- Fixed half of the hinge of a sprung basketball rim.
- Datum: the middle of the hinge axis, which runs level and parallel to the wall.
- Behind: a flat steel face 11 mm back, from 11 mm above the axis to 67 mm below it, 94 mm wide, its top 6 mm rounded. M5 screws go in 25 mm either side at 19 mm down, and in the middle at 56 mm down.
- Hinge: one M5 bolt right across. The moving flap's side lips stand outside, their inner faces 42 mm from the middle. Its top covers the hinge, with the underside 7 mm above the axis.
- When the flap dips, its heel comes back to 7.4 mm behind the axis.
- A spring shelf, 44 mm wide, is joined permanently to the front, its top 40 mm below the axis.
- Load: the bolt pulls up with as much as 515 N, shared by both sides.
- Indoors, within reach of hands; it needs a durable colour finish. One a year.

The piece must hold a bolt 11 mm in front of a wall face and leave the flap's heel room to swing. That heel leaves 3.6 mm for the sheet, so I use 3 mm S235, laser cut and bent, with two ears folded forward from one back plate.

The ears' outer faces are 41.2 mm from the middle, 0.8 mm inside the flap's lips. Each ear has a 5.5 mm radius round a 5.2 mm hole. With 2.9 mm of steel on each side of the hole, half of 515 N gives about 15 MPa there. The root is the weak spot: 9.5 mm behind the bolt, that half twists an 11 x 3 mm strip of the back plate with 2.4 N m, which together with the direct load makes about 100 MPa of shear. S235 yields in shear near 135 MPa, so the ears hold.

Both holes are drilled in line after bending, since bends scatter more than a hinge bolt allows. Slots at the roots of the ears let them fold without tearing the plate.

The back plate is 90 mm wide and reaches 65 mm below the axis, so it covers all three screws and backs the shelf's weld. After tumbling and welding it is powder coated, with the hinge holes plugged: a coat of 0.1 mm would leave the 5 mm bolt no play.

The model, in FreeCAD:

```python
"""Rim plate. The rim's back plate, about the hinge axis."""

import math
import FreeCAD as App
import Part
from FreeCAD import Vector

CLEAR = {3: 3.4, 4: 4.5, 5: 5.5, 8: 8.2}  # clearance holes, by screw size
NOSE_END = 319
RIM_SHEET = 3  # gauge
RIM_BEND = 2 * RIM_SHEET
FLAP_HALF = 45
HINGE_X = 330
HINGE_Z = -228
HINGE_HOLE = 5.2
HINGE_EAR_R = 5.5
HINGE_PLAY = 0.8
RIM_PLATE_BOTTOM = -293
RIM_SCREWS = [(-25, -247), (25, -247), (0, -284)]

HINGE_OUT = HINGE_X - NOSE_END
EAR_HALF = FLAP_HALF - RIM_SHEET - HINGE_PLAY

neck, bottom, shoulder = EAR_HALF - RIM_BEND, RIM_PLATE_BOTTOM - HINGE_Z, -HINGE_EAR_R - RIM_SHEET


def back(y, z):
    """A point on the plate's back."""
    return Vector(-HINGE_OUT, y, z)


# half of the blank, from the middle out
corner = 3
corner_mid = corner * (1 - math.sqrt(0.5))
relief_r = RIM_SHEET / 2
relief_y = neck - RIM_SHEET + relief_r
lower = Part.makePolygon([back(0, HINGE_EAR_R), back(0, bottom), back(FLAP_HALF - corner, bottom)])
rounding = Part.Arc(
    back(FLAP_HALF - corner, bottom),
    back(FLAP_HALF - corner_mid, bottom + corner_mid),
    back(FLAP_HALF, bottom + corner),
).toShape()
side = Part.makePolygon([back(FLAP_HALF, bottom + corner), back(FLAP_HALF, shoulder), back(relief_y, shoulder)])
relief = Part.Arc(  # bend reliefs
    back(relief_y, shoulder),
    back(relief_y - relief_r, shoulder + relief_r),
    back(relief_y, -HINGE_EAR_R),
).toShape()
upper = Part.makePolygon([
    back(relief_y, -HINGE_EAR_R),
    back(neck, -HINGE_EAR_R),
    back(neck, HINGE_EAR_R),
    back(0, HINGE_EAR_R),
])
outline = Part.Wire(lower.Edges + [rounding] + side.Edges + [relief] + upper.Edges)
blank = Part.Face(outline).extrude(Vector(RIM_SHEET, 0, 0))

# the bend, from the neck's edge toward the hinge
bend_x = -HINGE_OUT + RIM_BEND
section = Part.Face(Part.makePolygon([
    Vector(-HINGE_OUT, neck, -HINGE_EAR_R),
    Vector(-HINGE_OUT + RIM_SHEET, neck, -HINGE_EAR_R),
    Vector(-HINGE_OUT + RIM_SHEET, neck, HINGE_EAR_R),
    Vector(-HINGE_OUT, neck, HINGE_EAR_R),
    Vector(-HINGE_OUT, neck, -HINGE_EAR_R),
]))
bend = section.revolve(Vector(bend_x, neck, 0), Vector(0, 0, -1), 90)

# the ear, about the hinge axis
ear_y = EAR_HALF - RIM_SHEET
ear_sides = Part.makePolygon([
    Vector(0, ear_y, HINGE_EAR_R),
    Vector(bend_x, ear_y, HINGE_EAR_R),
    Vector(bend_x, ear_y, -HINGE_EAR_R),
    Vector(0, ear_y, -HINGE_EAR_R),
])
ear_end = Part.Arc(
    Vector(0, ear_y, -HINGE_EAR_R),
    Vector(HINGE_EAR_R, ear_y, 0),
    Vector(0, ear_y, HINGE_EAR_R),
).toShape()
ear = Part.Face(Part.Wire(ear_sides.Edges + [ear_end])).extrude(Vector(0, RIM_SHEET, 0))
ear = ear.cut(Part.makeCylinder(HINGE_HOLE / 2, RIM_SHEET + 2, Vector(0, ear_y - 1, 0), Vector(0, 1, 0)))

half = blank.multiFuse([bend, ear])
plate = half.fuse(half.mirror(Vector(0, 0, 0), Vector(0, 1, 0))).removeSplitter()

for y, z in RIM_SCREWS:
    plate = plate.cut(Part.makeCylinder(
        CLEAR[5] / 2, RIM_SHEET + 2, Vector(-HINGE_OUT - 1, y, z - HINGE_Z), Vector(1, 0, 0)))

result = plate
Part.show(result)
```
